The upright of a walking-training robot guides a sliding post and joins handle, legs and front wheels. 150 a year.

Heights run along the post's axis.
- It is welded to a level foot plate, whose top cuts the axis at 69.3 mm; the axis leans 21° from vertical. A 25.4 mm leg tube is welded across its front at 170 mm.
- Two bush housings, 41 mm wide and 40.9 deep, sit inside. Their rear faces lie 21.4 mm behind the axis. Each takes four M5 screws from the rear, at ±16 mm across, at heights 241.5 and 251.5, and 460.5 and 470.5.
- A guide shoe 13.9 mm wide, with fully rounded ends, stands at 303 to 350 mm, goes in from the rear, and travels 45 mm down and 105 up. It brings 75 N m of torque about the axis.
- Bending reaches 260 N m.
- Boards, battery, resistors and covers are screwed to its outside with M3.

I need a straight box that holds two housings and lets a shoe reach through one wall. Square precision tube, 50.8 × 4 mm in S355, does this with sawing, milling and drilling. Its inside is 42.8 mm, so the housings stand 0.9 mm clear at each side and only the rear wall, to which they are screwed, locates them; the other three walls need no accuracy.

The slot is 14 mm wide and runs from 257 to 456 mm, 1 mm beyond the shoe at each end of travel. It opens the section, so torque governs, not bending. Free twisting alone gives 75,000 × 4 / 3,580 = 84 MPa, and with a 3 mm wall it would be about 146. The closed ends resist warping and raise the stress there, so the slot's ends are round, and they need a proof load.

The foot is mitred at 21° to stand on the plate. The top ends at 476 mm, 5.5 above the highest screws. Eighteen M3 threads sit directly in the 4 mm wall.

The part in OpenSCAD (millimetres):

```openscad
// Spine.

$fn = 96;
eps = 0.01;

LEAN = 21;
NOSE_TIP = [0, -394, 181];  // the column leans back about its tip
LOWER = 45;  // travel of the handle from where it stands
RAISE = 105;
SIDES = [1, -1];

SHELL_MOUNTS_AT = [108, 465];
SPINE_W = 50.8;  // welded precision tube, EN 10305-5, its seam in the front wall; nothing runs in its bore
SPINE_WALL = 4;
SPINE_R = 5;
SPINE_TOP = 476;
SPINE_FACE = SPINE_W / 2;
FOOT_Z = 233;
FOOT_T = 12.7;
SPINE_FOOT = (FOOT_Z + FOOT_T - NOSE_TIP[2]) / cos(LEAN);
HOUSING_SCREWS = [for (x = [-16, 16], z = [4.5, 14.5]) [x, z]];
SLIDER_FOOT = 303;
SLIDER_TOP = 351;
// the housings' ends that face each other; the slider, a collar on the post between them, stops against the upper one
UPPER_BUSH_AT = SLIDER_TOP + RAISE;
LOWER_BUSH_AT = SLIDER_FOOT - LOWER - 2;
COLLAR_SCREW_AT = 462;
SLOT_W = 14;
GLIDE_TOP = 350;
TROUGH_SCREWS = [for (x = [-15.5, 15.5], z = [280, 428]) [x, z]];
CARRIER_AT = 313;
CARRIER_SCREW_PITCH = 202;
CARRIER_SCREWS_AT = [for (side = SIDES) CARRIER_AT + side * CARRIER_SCREW_PITCH / 2];
BATTERY_AT = 286;
CRADLE_SCREWS_AT = [BATTERY_AT - 90, BATTERY_AT + 90];
DUMP_AT = 117;
BRAKE_AT = 416;
RESISTOR_HOLES = [for (side = SIDES) [side * 21.4 / 2, side * 39.7 / 2]];
RESISTOR_SCREWS = [for (at = [DUMP_AT, BRAKE_AT], hole = RESISTOR_HOLES) [hole[0], at + hole[1]]];
CLEAR_M5 = 5.5;  // ISO 273, medium
TAPPED_M3 = 3;

module rounded_square(w, r) {
    offset(r = r) square(w - 2 * r, center = true);
}

// A round cutter through one wall, from outside its face.
module pin(d) {
    translate([0, 0, -eps]) cylinder(d = d, h = 2 * SPINE_WALL + eps);
}

module rear_hole(x, z, d) {
    translate([x, SPINE_FACE, z]) rotate([90, 0, 0]) pin(d);
}

module front_hole(x, z, d) {
    translate([x, -SPINE_FACE, z]) rotate([-90, 0, 0]) pin(d);
}

module side_holes(z, d) {
    for (side = SIDES)
        translate([side * SPINE_FACE, 0, z]) rotate([0, -side * 90, 0]) pin(d);
}

// A slot along the column, with round ends.
module glide_slot() {
    hull() {
        rear_hole(0, SLIDER_FOOT - LOWER - 1 + SLOT_W / 2, SLOT_W);
        rear_hole(0, GLIDE_TOP + RAISE + 1 - SLOT_W / 2, SLOT_W);
    }
}

module spine_holes() {
    // one piece; the lower one is turned over
    for (s = HOUSING_SCREWS) {
        rear_hole(s[0], UPPER_BUSH_AT + s[1], CLEAR_M5);
        rear_hole(-s[0], LOWER_BUSH_AT - s[1], CLEAR_M5);
    }

    for (z = concat(CARRIER_SCREWS_AT, [COLLAR_SCREW_AT])) side_holes(z, TAPPED_M3);
    for (z = SHELL_MOUNTS_AT) rear_hole(0, z, TAPPED_M3);
    for (s = TROUGH_SCREWS) rear_hole(s[0], s[1], TAPPED_M3);
    for (z = CRADLE_SCREWS_AT) front_hole(0, z, TAPPED_M3);
    for (s = RESISTOR_SCREWS) front_hole(s[0], s[1], TAPPED_M3);
}

// Everything below the leaning plane of the foot.
module below_foot() {
    translate([0, 0, SPINE_FOOT])
        rotate([LEAN, 0, 0])
            translate([-2 * SPINE_W, -2 * SPINE_W, -2 * SPINE_FOOT])
                cube([4 * SPINE_W, 4 * SPINE_W, 2 * SPINE_FOOT]);
}

difference() {
    linear_extrude(height = SPINE_TOP)
        difference() {
            rounded_square(SPINE_W, SPINE_R);
            rounded_square(SPINE_W - 2 * SPINE_WALL, SPINE_R - SPINE_WALL);
        }
    below_foot();
    glide_slot();
    spine_holes();
}
```
